Close the far end of the sheet-steel hood over a rotary table's servo motor. Air from the table's brake is exhausted into the hood to keep coolant out, and must leave through this wall together with any water that has collected.

- Hood shell: 1.5 mm steel, with 3.5 mm outside radii at its corners. Measured across from the middle and up from the housing's base, the outer corners are (±55, 4), (±69, 20), (±69, 181) and (0, 192). The joint must be tight all round.
- Outlet: a non-return valve with a G1/8 thread, 9.73 mm across, and a lock nut inside, 13 mm across flats and 4 mm thick. It opens at 0.02 bar.
- Motor: ends 17 mm before this wall.
- The table stands upright for draining. Coolant and chips outside, IP65.
- 1,000 pieces a year.

The wall has little to carry. At the valve's opening pressure the air pushes with 0.002 MPa × 25,000 mm² = 50 N, and as a plate held at its edges, 138 mm wide, it sees roughly 0.44 × 0.002 × 138² / 1.5² = 7 MPa. So the shell's own gauge is enough: 1.5 mm DC01, laser-cut flat, welded on and powder coated with the hood.

Its outline is the shell's outer outline, including the 3.5 mm corner radii. It therefore lies on the sheet's end all the way round and the seam can be reached from outside.

The 10 mm hole for the valve is 42 mm to one side and 14.5 mm up. Water should leave as low as possible, and the lock nut sets the limit: its corners reach 7.5 mm from the centre, which leaves 1.5 mm above the shell's inner floor. The hole's lower edge is then 4 mm above that floor, but the valve's shank fills the hole and water leaves only through the valve's bore. With a bore of 6 mm, say, water can stand about 6 mm deep before it reaches the bore. Its own 0.0006 bar does not open the valve, so it leaves with the air when the brake exhausts.

The model, in CadQuery:

```python
"""Hood end. The hood's middle is at x = 84, y is the height above the housing's base, and the face at z = 0 lies on the shell."""

import cadquery as cq

SHEET = 1.5
BEND_R = 2
HOOD_Y, HOOD_HALF, HOOD_FLOOR_HALF, FLOOR_Z, KNEE_Z, EAVE_Z, RIDGE_Z = 84, 69, 55, 4, 20, 181, 192
HOOD_SIDE = [(HOOD_FLOOR_HALF, FLOOR_Z), (HOOD_HALF, KNEE_Z), (HOOD_HALF, EAVE_Z)]
HOOD_FRONT = [*[(HOOD_Y - y, z) for y, z in HOOD_SIDE], (HOOD_Y, RIDGE_Z)]
HOOD_REAR = [(HOOD_Y + y, z) for y, z in HOOD_SIDE[::-1]]
PURGE_AT = (126, 14.5)  # the brake's exhaust purges the hood and leaves at its floor, with any water

end = (
    cq.Workplane("XY")
    .polyline(HOOD_FRONT + HOOD_REAR)
    .close()
    .extrude(SHEET)
    .edges("|Z")
    .fillet(BEND_R + SHEET)
    .faces(">Z")
    .workplane(origin=(0, 0, 0))
    .pushPoints([PURGE_AT])
    .hole(10)
)

result = end
```
